The cargo body of a delivery robot is a welded aluminium frame standing on a flat deck. This is its bottom member on each side, running front to rear, and the body is held down through it.

From the member's front end:
- Corner posts, 20.6 mm square, are welded to both ends; the gap between them is 455.7 mm.
- Two M6 × 16 button-head screws pass down into threads under the 6.35 mm deck, at 74.4 and 372.4 mm.
- Cross members are welded to the inboard face, centred 10.3 mm from each end.
- Room: 14.7 mm inboard of the screw line, where the cargo floor's lip stands, and 12 mm outboard, where a cover begins.

Worst load: a person leans sideways on the body's top with 200 N, which pulls on each screw with about 226 N. Indoor, dry. Yearly need: 400.

Under the body's weight the rail lies on the deck along its whole length, so it hardly bends; it has to hold the screws and weld well. I take 20.6 mm square 6063-T6 tube with a 1.5 mm wall, sawn to 455.7 mm. It fits between floor lip and cover, and its faces lie flush with the posts'.

A screw through both walls would crush the tube. Each one therefore clamps the lower wall alone, through a 6.6 mm hole, and its 10.5 mm head drops in through an 11 mm hole above. Pulled by 226 N, that wall sees about 66 MPa, taken as a 20 mm strip held at both sides. The lean also lifts the rail's ends, up to 83.4 mm beyond a screw: 226 N × 83.4 mm is 18.8 N m, or about 49 MPa on the drilled section's 386 mm³. 6063-T6 yields at 170 MPa or more, so the rail holds.

These holes are drilled after the frame is welded, in one jig, because welding pulls the frame about. A 3 mm vent in the lower wall lets hot air out while the ends are welded shut.

The part in CadQuery (millimetres):

```python
"""Side rail. Its front end lies on z = 0, z runs to the rear, and +y points down."""

import cadquery as cq

CLEAR = {3: 3.4, 4: 4.5, 5: 5.5, 6: 6.6, 8: 9}  # clearance holes
VENT = 3
ARM_REACH = 130
DECK_POST_Y = (-168, ARM_REACH)
CAP_BOLT = 40
BODY_D = 505
BODY_Y = 25.5
SHELL_T = 3
POST, POST_WALL, POST_CORNER, RIVET_HEAD = 20.637, 1.5, 2, 1
POST_Y = BODY_D / 2 - SHELL_T - RIVET_HEAD - POST / 2
FRAME_D = 2 * POST_Y - POST
RAIL_WAY = 11


def square_tube(size, wall, corner, length):
    bore = size - 2 * wall
    outer = cq.Workplane("XY").rect(size, size).extrude(length).edges("|Z").fillet(corner)
    inner = cq.Workplane("XY").rect(bore, bore).extrude(length).edges("|Z").fillet(corner - wall)
    return outer.cut(inner)


def body_bolt_places():
    """A body bolt clamps the rail's +y wall alone; its head passes the other."""
    return [y + CAP_BOLT - BODY_Y + FRAME_D / 2 for y in DECK_POST_Y]


length = FRAME_D
bolts = body_bolt_places()
lower_wall = cq.Workplane("ZX", origin=(0, POST / 2, 0))
upper_wall = cq.Workplane("XZ", origin=(0, -POST / 2, 0))

result = (
    square_tube(POST, POST_WALL, POST_CORNER, length)
    .copyWorkplane(lower_wall)
    .pushPoints([(length / 2, 0)])
    .hole(VENT, 2 * POST_WALL)
    .copyWorkplane(lower_wall)
    .pushPoints([(z, 0) for z in bolts])
    .hole(CLEAR[6], 2 * POST_WALL)
    .copyWorkplane(upper_wall)
    .pushPoints([(0, z) for z in bolts])
    .hole(RAIL_WAY, 2 * POST_WALL)
)
```
